A driverless truck carries its radio, wiring and navigation laser in a box on two posts. Design the box's main body, open at the top. Positions: across from the truck's centre, height from the floor.

- Rear wall: M8 screws into the posts at (±360, 1,455) and (±360, 1,580); cables in 20 mm grommets at (±360, 1,517); radio on M5 screws at (±45, 1,520).
- The front wall's outside is 261 mm ahead of the rear wall's.
- End plates close it, 756 mm apart inside.
- A lid drops over the walls, held by 4.8 mm tapping screws at (±273, 1,587), front and rear. Its inside top is at 1,608.
- A fixed arm, 108 mm wide, carries a 1.2 kg scanner, centred 400 mm ahead of the front wall. Its cable needs a 20 mm grommet at (0, 1,582).
- A shelf for the 2.1 kg laser is fixed between the walls.
- Nothing below 1,400.
- 100 a year.

All the walls can come from one strip. I cut 2 mm DC01 sheet by laser with every hole in it and bend it three times, to form front wall, sloping underside, short flat bottom and rear wall. The body is 756 mm wide and its lowest face is at 1,424 mm. Only the two ends need separate plates.

The front wall is upright for 50 mm, then the sheet slopes down and back. The arm's side plates can be welded to both faces, which gives them a seam round a corner. The scanner's moment is only 12 N × 0.4 m = 5 N m, so the arm needs stiffness more than strength.

The rims stop at 1,605 mm, 3 mm under the lid. Tapping screws cut their own threads in 3.8 mm holes. One more such hole lies low in the rear wall, at (0, 1,440). Nothing is fixed there and a screw in it would hold only itself, so the hole must come out of the drawing and its screw off the parts list.

The shell is powder coated.

The part in OpenSCAD (millimetres):

```openscad
// Head shell.

$fn = 96;
eps = 0.1;

SIDES = [1, -1];
CLEAR_5 = 5.5;
CLEAR_8 = 9;

function grid(u, rows) = [for (v = rows, side = SIDES) [side * u, v]];

POST_X = 360;
HEAD_HALF = 380;
HEAD_FRONT = 642;
HEAD_REAR = 903;
HEAD_FOOT = 1424;
HEAD_TOP = 1610;
HEAD_T = 2;
HEAD_INSIDE = HEAD_HALF - HEAD_T;
HEAD_RIM = HEAD_TOP - 5;
HEAD_CHIN = [HEAD_FRONT, 1555];
HEAD_HEEL = [835, HEAD_FOOT];
BOSS_Z = [1455, 1580];
HEAD_WAY_Z = 1517;
HEAD_LID_SCREWS = grid(273, [1587]);
HEAD_WALL_SCREW = [0, 1440];
BOOM_WAY_Z = 1582;
RADIO_Z = 1520;
RADIO_HOLES = grid(45, [RADIO_Z]);

// The head's outline, closed above the rim, with its skin r outside the bend centres.
module skin(r)
    offset(r = r)
        offset(delta = -2 * HEAD_T)
            polygon([
                [HEAD_FRONT, HEAD_TOP],
                HEAD_CHIN,
                HEAD_HEEL,
                [HEAD_REAR, HEAD_FOOT],
                [HEAD_REAR, HEAD_TOP]
            ]);

// The section of the bent sheet, open at the rim. Inside bend radius is HEAD_T.
module head_section()
    difference() {
        skin(2 * HEAD_T);
        skin(HEAD_T);
        translate([HEAD_FRONT - 1, HEAD_RIM])
            square([HEAD_REAR - HEAD_FRONT + 2, HEAD_TOP - HEAD_RIM + 1]);
    }

// A hole along +Y from y, at at = [x, z].
module bore(d, at, y, length)
    translate([at[0], y - eps, at[1]])
        rotate([-90, 0, 0])
            cylinder(d = d, h = length + 2 * eps);

module rear_bores(d, points)
    for (p = points)
        bore(d, p, HEAD_REAR - HEAD_T, HEAD_T);

difference() {
    rotate([90, 0, 90])
        linear_extrude(height = 2 * HEAD_INSIDE, center = true)
            head_section();

    rear_bores(CLEAR_8, grid(POST_X, BOSS_Z));
    rear_bores(20, grid(POST_X, [HEAD_WAY_Z]));
    rear_bores(CLEAR_5, RADIO_HOLES);
    rear_bores(3.8, [HEAD_WALL_SCREW]);

    for (p = HEAD_LID_SCREWS)
        bore(3.8, p, HEAD_FRONT, HEAD_REAR - HEAD_FRONT);
    bore(20, [0, BOOM_WAY_Z], HEAD_FRONT, HEAD_T);
}
```
